In a pipette with a swivelling head, this part carries the ejector button's push from a rod in the handle to a collar on the head. Radii are from the neck's axis, heights from the collar's top, button released.

- Collar: flat between radii 10.5 and 15 mm, at any angle of the head.
- Coupling nut above it: radius 10.5 mm, must turn freely.
- Rod: 2.5 mm, at radius 16 mm; its knurled lower end, chamfered 0.3 mm, is at 23.5 mm.
- Guide: a slot 6.4 mm wide, from radius 10.8 mm outward, at heights 18.3 to 21.3 mm. It must guide over the whole 10 mm stroke.
- Handle wall: radius 19.6 mm, above 16.3 mm.
- Upper stops: two faces at 31.5 mm, radius 14.4 mm, starting 2 mm either side of centre.
- Counter pinions, 5.9 mm across and centred at radius 8.4 mm, must slide past lengthwise.
- 35 N down; autoclaved at 121 °C; 5,000 a year.

The rod stands at radius 16 mm, but the collar ends at 15 mm, so the push has to step inward. The foot covers radii 11 to 15 mm, which leaves 0.5 mm to the nut. From there the outer face slopes out to 18.6 mm, leaving 1.4 mm of wall outside the rod's hole.

The part is 31.5 mm tall. At the end of the stroke its top is at 21.5 mm, just above the guide's upper face at 21.3 mm, so it never leaves the slot. A width of 6 mm gives 0.2 mm of play a side.

I mould it in PP, parted on its centre plane, with side cores for hole and pockets. The hole is 2.4 mm, a press fit on the rod, and 8 mm deep. The rod's end bears on its floor with 35 / 2.8 = 12 MPa.

Pockets from the inner side leave side walls of about 1.6 mm. The pinions reach radius 11.35 mm, so a groove 0.6 mm deep lets them pass.

CAD program (OpenSCAD, mm):

```openscad
// Pusher. Its origin is on the rod's axis, level with the collar's top; x points outward, and the neck's axis is at x = -16.

$fn = 96;

DRAFT = 0.6;
KNURL = 0.1;  // how tight a knurled shank sits in plastic; the crests that stand out beyond that are left off
ROD_D = 2.5;
RING_D = 30;
RING_RIM = 3.7;
PUSHER_X0 = 11;
PUSHER_X1 = 18.6;
EJECT_X = 16;
EJECT_GRIP = 8;
PUSHER_W = 6;
PUSHER_H = 31.5;
RING_Z = 139;
HANDLE_Z = 159;
PUSHER_Z = RING_Z + RING_RIM;

eps = 0.01;
skin = 0.001;  // thickness of the slices that a hull spans

// The convex outline at z0, which narrows toward z1 by its taper.
module prism(z0, z1, taper = DRAFT) {
    hull() {
        translate([0, 0, z0])
            linear_extrude(skin) children();
        translate([0, 0, z1 - skin])
            linear_extrude(skin) offset(delta = -(z1 - z0) * tan(taper)) children();
    }
}

// A rectangle with rounded corners.
module plate(x0, x1, y0, y1, radius) {
    offset(r = radius)
        translate([x0 + radius, y0 + radius])
            square([x1 - x0 - 2 * radius, y1 - y0 - 2 * radius]);
}

module block(x0, x1, y0, y1, z0, z1) {
    translate([x0, y0, z0]) cube([x1 - x0, y1 - y0, z1 - z0]);
}

x0 = PUSHER_X0 - EJECT_X;
x1 = PUSHER_X1 - EJECT_X;
toe = RING_D / 2 - EJECT_X;

module side() {
    polygon([[x0, 0], [toe, 0], [x1, HANDLE_Z - PUSHER_Z], [x1, PUSHER_H], [x0, PUSHER_H]]);
}

module pusher() {
    difference() {
        // widest at the middle, with draft toward both sides
        rotate([90, 0, 0])
            hull()
                for (m = [0, 1])
                    mirror([0, 0, m]) prism(0, PUSHER_W / 2) side();

        rotate([90, 0, 90])
            prism(x0, x0 + 2.6) plate(-1.4, 1.4, 6, PUSHER_H - 1.6, 0.5);
        rotate([90, 0, 90])
            prism(x0, -0.2) plate(-1.2, 1.2, 11, PUSHER_H - EJECT_GRIP - 1.6, 0.5);
        block(x0 - eps, x0 + 0.6, -1.7, 1.7, -eps, PUSHER_H + eps);  // the counter's pinions slide past here
        translate([0, 0, PUSHER_H - EJECT_GRIP])
            cylinder(d = ROD_D - KNURL, h = EJECT_GRIP + eps);
    }
}

pusher();
```
